On one side of a crimping head, this part guides wires with small ferrules into the jaws and keeps fingers away from them. It lies on a flat hardened plate whose jaw window reaches 13.5 mm from the wire's axis. The ferrules are up to 3.2 mm across, are fed by hand up to 25 times a minute, and come back out with square corners. Two M2.5 threads in the plate, at (−8, −19.5) and (10, −19.5) from the wire's axis with x to the rear, hold it; it comes off for cleaning. To the rear, a fixed plate's front edge rises to (25.5, −11) and its top slopes up and back from there at 37°. There is no load beyond the operator's hand. Make 1,000 a year.

With only hand load, a flat plate of 1.52 mm DC01 is enough. It is cut by laser, drilled and reamed, then nickel plated, because hands and wires rub on it all day.

The entry is 3.5 mm, which passes a 3.2 mm sleeve and stops any finger. Its outer side has a 120° countersink, 6.5 mm wide, that steers the wire in. A small 90° countersink on the inner side leads the crimp's corners back out without catching.

The entry has to stand on the wire's axis, yet the plate must come off. The two screw holes are therefore reamed to 2.6 mm, so the M2.5 screws themselves centre it and no dowels are needed.

The outline has a 24 mm radius at the front, well beyond the jaw window, and the rear edge is cut to pass the fixed plate.

The model, in build123d:

```python
"""Small positioner."""

from math import radians, tan
from build123d import *

EDGE = 0.3
POSITIONER_T = 1.52
IRIS = Vector(-80.5, 66)
POSITIONER_SCREWS = [Vector(x, 46.5) for x in (-88.5, -70.5)]
HEAD_R = 24
HEAD_FRONT, HEAD_TOP = IRIS.X - HEAD_R, IRIS.Y + HEAD_R
HEAD_CHIN, CHIN_ANGLE, HEAD_EAR_X, POSITIONER_REAR = 51, 34, -49, -55.5
HEAD_BROW = [(-65.5, HEAD_TOP, 7), (HEAD_FRONT, HEAD_TOP, HEAD_R), (HEAD_FRONT, HEAD_CHIN, 16)]
POSITIONER_OUTLINE = HEAD_BROW + [
    (POSITIONER_REAR, HEAD_CHIN - (POSITIONER_REAR - HEAD_FRONT) * tan(radians(CHIN_ANGLE)), 2), (POSITIONER_REAR, 57, 3),
    (HEAD_EAR_X, 62, 3), (HEAD_EAR_X, 69, 3)]
SMALL_ENTRY_D, ENTRY_CHAMFER, ENTRY_ANGLE = 3.5, 1.5, 120
POSITIONER_HOLE = 2.6  # reamed, so that the screws centre the entry on the wire's axis


def outline(corners, origin=Vector()):
    """A polygon through corners (x, y, radius), anticlockwise, seen from origin."""
    points = [Vector(x, y) - origin for x, y, _ in corners]
    with BuildSketch(mode=Mode.PRIVATE) as shape:
        Polygon(*points, align=None)
        for point, (_, _, radius) in zip(points, corners):
            if radius:
                fillet(shape.vertices().sort_by_distance(point)[0], radius)
    return shape.sketch


entry = SMALL_ENTRY_D
outer_face = Pos(0, 0, POSITIONER_T)
inner_face = Rot(180, 0, 0)

with BuildPart(mode=Mode.PRIVATE) as part:
    extrude(outline(POSITIONER_OUTLINE, IRIS), POSITIONER_T)
    with Locations(outer_face):
        CounterSinkHole(entry / 2, entry / 2 + ENTRY_CHAMFER, counter_sink_angle=ENTRY_ANGLE)
    with Locations(inner_face):  # it leads the crimp's corners back out
        CounterSinkHole(entry / 2, entry / 2 + EDGE, counter_sink_angle=90)
    with Locations(*[place - IRIS for place in POSITIONER_SCREWS]):
        Hole(POSITIONER_HOLE / 2)

result = part.part
```
